- Four a year are needed of the ring that joins a telescope mount's round pedestal wall to its base plate.
- The wall is rolled from 6 mm steel to a 498 mm bore, and is drawn tight round the ring before its seam is welded. The ring sits inside it, flush with its lower end, and is welded there.
- The base plate has eight M12 threads on a Ø408 mm circle, the first at 22.5°. They are tightened from above, before the turning unit goes into the pedestal.
- Electronics on the plate reach 178 mm from the centre and stand beside the ring; they must stay clear.
- Loads: 2.5 kN down, 370 N m of twist, and 650 N m of tilt when somebody leans on the mount.
- Indoors under an open dome, with dew.

With the screws inside the wall, the outside stays clear and the ring works as an inward flange. Tilt loads the worst screw with 4 x 650 / (8 x 0.408) = 800 N. That force acts 45 mm from the weld on about 160 mm of ring, so a 15 mm section sees 6 x 800 x 45 / (160 x 15²) = 6 MPa. Strength is not in question; the thickness gives a stiff foot and room for the weld.

The outside is Ø497.8, 0.2 mm under the wall's nominal bore, so that the wall can be drawn tight round it. The inside is Ø364: it clears the electronics by 4 mm and still leaves 15 mm of metal inside each 13.5 mm screw hole.

It is a flat profile with round holes, so laser cutting from S235 plate makes all of it. The steel welds readily to the wall, and both are painted together.

CAD program (CadQuery, mm):

```python
"""Foot flange."""

import cadquery as cq

CLEAR = {3: 3.4, 4: 4.5, 5: 5.5, 6: 6.6, 8: 9, 10: 11, 12: 13.5}
PEDESTAL_D = 510
PEDESTAL_T = 6
FLANGE_D, FLANGE_T = PEDESTAL_D - 2 * PEDESTAL_T - 0.2, 15  # the rolled wall is drawn tight round the ring before its seam is welded
FOOT_BORE = 364
FOOT_PCD = 408

flange = (
    cq.Workplane("XY")
    .circle(FLANGE_D / 2)
    .circle(FOOT_BORE / 2)
    .extrude(FLANGE_T)
    .cut(
        cq.Workplane("XY")
        .polarArray(FOOT_PCD / 2, 22.5, 360, 8)
        .circle(CLEAR[12] / 2)
        .extrude(FLANGE_T)
    )
)

result = flange
```
